- Ties two posts in the side wall of a food machine's frame. The same piece serves at several heights; the hardest place is overhead, where it carries one end of a robot's slide.
- Datum: the front post's rear face. The rear post's face is at 507. Both posts are 304 tube, 40 across the wall.
- The slide stands on two feet on the rail's top, 134 and 414 from the datum, on the posts' centre line.
- Worst load: about 600 N on one foot, with the robot at the end of its travel and stretched toward that foot. The rail should sag less than 0.2 mm.
- The outer skin is 8 outside the posts.
- Wet cleaning nearby. 280 a year, seven to a frame.

Seven equal rails a frame are worth one length and one drilling, so the overhead place sizes them all. A 40 × 40 × 2 tube in 304 is flush with the posts on both sides and welds to them all round.

At the foot 134 from the end, 600 N gives 600 × 134 × 373 / 507 = 59 N m. That is 17 MPa, and a sag of about 0.07 mm. Stiffness is ample, and a thinner wall would be harder to weld the feet to.

The tube is sawn square to 507. Two 3.3 holes in one wall, 120 either side of the middle, let hot gas out while the second end is welded. Turned down, they also drain.

The part in FreeCAD (millimetres):

```python
"""Side rail B, drawn about its middle, 253.5 from the front post's rear face, and upside down: the wall with the vents looks down in the frame, and the feet stand on the other."""

import FreeCAD as App
import Part
from FreeCAD import Vector

DEPTH = 1550
SKIN = 1.5
STAND_OFF = 8
TUBE, DEEP_TUBE, TUBE_WALL = 40, 60, 2
FRAME_FRONT, FRAME_REAR = SKIN + STAND_OFF, DEPTH - SKIN - STAND_OFF
POST_B, POST_C = 496, 1063  # front faces of the frame's middle posts, which this rail ties
SET_BACK = 5  # of the frame's foremost posts and the rails over its windows; this rail and its two posts have none
POSTS = [(FRAME_FRONT + SET_BACK, DEEP_TUBE), (POST_B, DEEP_TUBE), (POST_C, TUBE), (FRAME_REAR - TUBE, TUBE)]
BAYS = [(a + deep, b) for (a, deep), (b, _) in zip(POSTS, POSTS[1:])]
SKIRT_SCREW_PITCH = 240
TAPPING_PILOT = 3.3


def bores(points, diameter, low, high):
    """Cutters for round holes along z."""
    return [Part.makeCylinder(diameter / 2, high - low, Vector(x, y, low)) for x, y in points]


def rounded_bar(length, wide, high, radius):
    """Solid bar along x, centred, with its long edges rounded."""
    bar = Part.makeBox(length, wide, high, Vector(-length / 2, -wide / 2, -high / 2))
    long_edges = [e for e in bar.Edges if abs(e.CenterOfMass.x) < 1e-6]
    return bar.makeFillet(radius, long_edges)


def tube(length, wide, high, wall=TUBE_WALL, vents=((0, 0),)):
    """Box tube along x, centred, with holes in its upper wall."""
    piece = rounded_bar(length, wide, high, 2 * wall)
    piece = piece.cut(rounded_bar(length, wide - 2 * wall, high - 2 * wall, wall))
    if vents:
        piece = piece.cut(bores(vents, TAPPING_PILOT, high / 2 - wall - 1, high / 2))
    return piece


SKIRT_SCREWS = [(side * SKIRT_SCREW_PITCH / 2, 0) for side in (-1, 1)]
bay = 1

result = tube(BAYS[bay][1] - BAYS[bay][0], TUBE, TUBE, vents=SKIRT_SCREWS)
Part.show(result)
```
